- Purpose: join the rear axle beam of a small crane to the kingpin above it, as one rigid steering unit.
- Datum: the beam's top face. The beam is 70 mm square steel bar with an upright bore, 40 mm in diameter and 16 mm deep.
- The kingpin's shoulder sits 127 mm above the datum. It is 70 mm in diameter, with a 10 mm weld bevel round its edge, and a spigot of 39.8 x 15 mm points down.
- Worst load: the whole rear load on one wheel, which bends the post with 1.15 kNm. Steering adds up to 550 Nm of torque.
- The tyres' inner walls pass 110 mm either side of the axis.
- Wet and muddy; no maintenance expected. 150 a year.

Both joints see the full bending moment, so they decide the post, not its shank. It is turned from solid 70 mm S355 bar, which matches the beam and the kingpin and welds to both more easily than a harder steel would.

The lower end has a 39.8 mm spigot, 15 mm long, and the upper end a 40 mm bore, 16 mm deep. These centre the three pieces within 0.2 mm before welding, and the spare millimetre of depth makes the shoulders seat, not the spigots.

Each end is bevelled by 10 mm for a butt weld all round. The weld is then a ring of 70 mm outside and 50 mm inside, with a section modulus of 24.9 cm3, and bears 1.15 kNm / 24.9 cm3 = 46 MPa. The solid shank between bears 34 MPa.

The model, in OpenSCAD:

```openscad
// Steering post. With the rear load on one wheel, 1.15 kNm, its two butt welds bear 46 MPa.

$fn = 96;

WHEEL_R = 178;
AXLE_BAR = 70;
POST_TOP = 340;
POST_BEVEL = 10;
SPIGOT_D = 40;
SPIGOT_PLAY = 0.2;
POST_SPIGOT = 15;
eps = 0.01;

r = AXLE_BAR / 2;
top = POST_TOP - WHEEL_R - AXLE_BAR / 2;
spigot = (SPIGOT_D - SPIGOT_PLAY) / 2;

// The lower end of the post and of the kingpin: a spigot, a shoulder at z, and the bevel of a butt weld all round.
function welded_foot(z) = [
    [0, z - POST_SPIGOT],
    [spigot - 1, z - POST_SPIGOT],
    [spigot, z - POST_SPIGOT + 1],
    [spigot, z],
    [r - POST_BEVEL, z],
    [r, z + POST_BEVEL]
];

difference() {
    rotate_extrude()
        polygon(concat(welded_foot(0), [[r, top - POST_BEVEL], [r - POST_BEVEL, top], [0, top]]));
    translate([0, 0, top - POST_SPIGOT - 1])
        cylinder(d = SPIGOT_D, h = POST_SPIGOT + 1 + eps);
}
```
